We need the body of a robot arm's large joint, 600 a year. Datum: joint axis and seam plane.

- A gear and motor stack, 142 across, enters from the seam and ends at height 46; twelve M5 screws on a 132 circle come up through it. Behind it are a 112 motor, then brake and boards up to 84 across, to height 150.
- A lip seal, 148 outside, sits between heights 1 and 4.5.
- Square to the axis at height 92, the next link's 136 spigot enters 18 deep, its mouth 96 from the axis. It has twelve radial M5 threads and a 4 mm pin hole, 8 in. A 15 wide rubber band, 148 inside, hides them.
- A cap, 155 across, closes the rear on three M3 screws on a 136 circle, centred at height 156 and tilted 15°, low side away from the link. Its gasket, 145 inside, needs 1 mm of room.

Two 4 mm cables pass from the cap to the link. Peak load is 430 N m; IP54.

The shape is a barrel of 156 with a branch of 152, blended with R6. I cast it in A356 in sand round one core, because the branch is 142 wide inside but narrows to 130 behind its socket, where no solid core could be drawn.

Strength is no problem: in the branch, 430,000 × 76 / 6.24 million = 5 MPa. The 5 mm walls serve casting and stiffness.

Inside, a ledge 14 thick takes the twelve M5 threads. One machined 142 bore up to it centres the whole stack, with the seal's seat at its mouth. Beside the motor, 17 mm remain for the cables. Three cast lugs take the cap's screws, and a 1 mm rebate the gasket.

The socket's wall is 6 mm, for countersunk screws; each carries 430 / (0.068 × 12) = 0.53 kN where the load twists the branch. Where it bends the branch, the outermost carry up to 2 × 430 / (0.068 × 12) = 1.05 kN, still well within an M5. Milling comes from three sides: seam, rim and branch; the socket's radial holes are drilled on an indexing table.

CAD program (CadQuery, mm):

```python
"""Housing large."""

import math
import cadquery as cq

CLEAR = {5: 5.5}  # clearance holes
PITCH = {3: 0.5}
SUNK_HEAD = 2.24  # ISO 10642 head, in diameters
LEAD_IN = 0.5
SEAM_GAP = 1
SINK = 0.5
SEAL_SEAT = (3, 3.5)
CAST_LEDGE, CAST_OVER, LUG_WIDTH, LUG_DEPTH = 3, 40, 10, 16
SEAM_PIN = 4
GASKET_REBATE = 1

barrel, wall, axis, reach, branch, blend, rim, slant = 156, 5, 92, 96, 152, 6, 156, 15
lug_circle, gasket_bore = 136, 145
step, band, spigot, depth, screw, screws, screw_at = 148, 15, 136, 18, 5, 12, -8
gear, gear_circle, gear_at, gear_width = 142, 132, 9, 24
adapter, can, can_flange, ledge_end, sleeve = 8, 112, 5, 60, 152
ledge = gear_at + gear_width + adapter + can_flange

tilt = math.radians(slant)
rim_plane = cq.Plane((0, 0, rim), (math.cos(tilt), 0, math.sin(tilt)), (-math.sin(tilt), 0, math.cos(tilt)))
branch_plane = cq.Plane((0, 0, axis), (0, 0, -1), (1, 0, 0))


def housing_skin():
    """Barrel and branch, blended, and longer than the piece at all three ends."""
    body = (
        cq.Workplane("XY", origin=(0, 0, -CAST_OVER))
        .circle(barrel / 2)
        .extrude(rim + 3 * CAST_OVER)
        .rotate((0, 0, 0), (0, 0, 1), 180)
    )
    arm = cq.Workplane(branch_plane).circle(branch / 2).extrude(reach + CAST_OVER)
    return body.union(arm).edges("%BSPLINE").fillet(blend)


def housing_room():
    """The cored room: a ledge for the module's screws, a cable way into the branch, and three lugs for the cap."""
    front, neck, rear, top = gear / 2 - 2, can / 2 - 2, barrel / 2 - wall, rim + 2 * CAST_OVER
    wide, narrow, floor = branch / 2 - wall, spigot / 2 - CAST_LEDGE, reach - depth
    way = (
        cq.Workplane("XZ", origin=(0, 0, axis))
        .polyline([(0, 0), (0, wide), (floor - 13, wide), (floor - 7, narrow),
                   (reach + CAST_OVER, narrow), (reach + CAST_OVER, 0)])
        .close()
        .revolve(360, (0, 0, 0), (1, 0, 0))
    )
    module = cq.Workplane("XY", origin=(0, 0, ledge_end)).circle(sleeve / 2).extrude(-(ledge_end + CAST_OVER))
    core = (
        cq.Workplane("XZ")
        .moveTo(0, -CAST_OVER)
        .lineTo(front, -CAST_OVER)
        .lineTo(front, ledge - 4)
        .tangentArcPoint((-2, 2))
        .lineTo(neck, ledge - 2)
        .lineTo(neck, ledge_end)
        .lineTo(rear - 3, ledge_end)
        .tangentArcPoint((3, 3))
        .lineTo(rear, top)
        .lineTo(0, top)
        .close()
        .revolve(360, (0, 0, 0), (0, 1, 0))
        .rotate((0, 0, 0), (0, 0, 1), 180)
    )
    lugs = (
        cq.Workplane(rim_plane)
        .workplane(offset=-LUG_DEPTH)
        .polarArray(lug_circle / 2 + 8, 60, 360, 3)
        .slot2D(16 + LUG_WIDTH, LUG_WIDTH)
        .extrude(LUG_DEPTH + 6)
    )
    return way.cut(module).union(core).cut(lugs)


def cap_holes(diameter, deep):
    return cq.Workplane(rim_plane).polarArray(lug_circle / 2, 60, 360, 3).circle(diameter / 2).extrude(-deep)


housing = housing_skin().cut(housing_room())

# trim to the front seam and the slanted rim
housing = housing.cut(cq.Workplane("XY", origin=(0, 0, SEAM_GAP)).circle(barrel).extrude(-2 * CAST_OVER))
housing = housing.cut(cq.Workplane(rim_plane).circle(barrel).extrude(4 * CAST_OVER))

# one bore pilots can, adapter plate and gear, and the seam seal sits in its mouth
mouth, floor = gear / 2 + SEAL_SEAT[0], SEAM_GAP + SEAL_SEAT[1]
seat = [
    (0, 0), (mouth + LEAD_IN, 0), (mouth + LEAD_IN, SEAM_GAP), (mouth, SEAM_GAP + LEAD_IN), (mouth, floor),
    (gear / 2 + LEAD_IN, floor), (gear / 2, floor + LEAD_IN), (gear / 2, ledge),
    (can / 2 + 0.3, ledge), (can / 2 + 0.3, ledge_end + 1), (0, ledge_end + 1),
]
housing = housing.cut(cq.Workplane("XZ").polyline(seat).close().revolve(360, (0, 0, 0), (0, 1, 0)))

# gear screws
housing = housing.cut(
    cq.Workplane("XY", origin=(0, 0, ledge))
    .polarArray(gear_circle / 2, 15, 360, 12)
    .circle(screw / 2)
    .extrude(ledge_end - ledge + 0.5)
)

# blind threads for the cap, drilled three pitches deeper
housing = housing.cut(cap_holes(3, 9)).cut(cap_holes(3 - PITCH[3], 9 + 3 * PITCH[3]))

# gasket rebate
housing = housing.cut(
    cq.Workplane(rim_plane)
    .workplane(offset=-GASKET_REBATE)
    .circle(barrel / 2 + 10)
    .circle(gasket_bore / 2)
    .extrude(GASKET_REBATE + 1)
)

# the branch's mouth: a bore for the spigot and a step for the seam band
housing = housing.cut(
    cq.Workplane("XZ", origin=(reach, 0, axis))
    .polyline([
        (-depth, 0), (-depth, spigot / 2), (-LEAD_IN, spigot / 2), (0, spigot / 2 + LEAD_IN), (0, step / 2),
        (-band, step / 2), (-band, barrel / 2 + 10), (2 * CAST_OVER, barrel / 2 + 10), (2 * CAST_OVER, 0),
    ])
    .close()
    .revolve(360, (0, 0, 0), (1, 0, 0))
)

# a ring of countersunk holes, with heads that lie below the face
crown = step / 2
through = crown - spigot / 2 + 1
clear, head = CLEAR[screw] / 2, SUNK_HEAD * screw / 2
seam_screw = (
    cq.Workplane("XZ", origin=(reach + screw_at, 0, axis))
    .polyline([
        (0, crown + SINK), (head + 2 * SINK, crown + SINK), (clear, crown - SINK - head + clear),
        (clear, crown - through), (0, crown - through),
    ])
    .close()
    .revolve(360, (0, 0, 0), (0, 1, 0))
)
for k in range(screws):
    housing = housing.cut(seam_screw.rotate((0, 0, axis), (1, 0, axis), (k + 0.5) * 360 / screws))

# a hole for the locating pin
housing = housing.cut(
    cq.Workplane("XY", origin=(reach + screw_at, 0, axis - crown)).circle(SEAM_PIN / 2).extrude(through)
)

result = housing
```
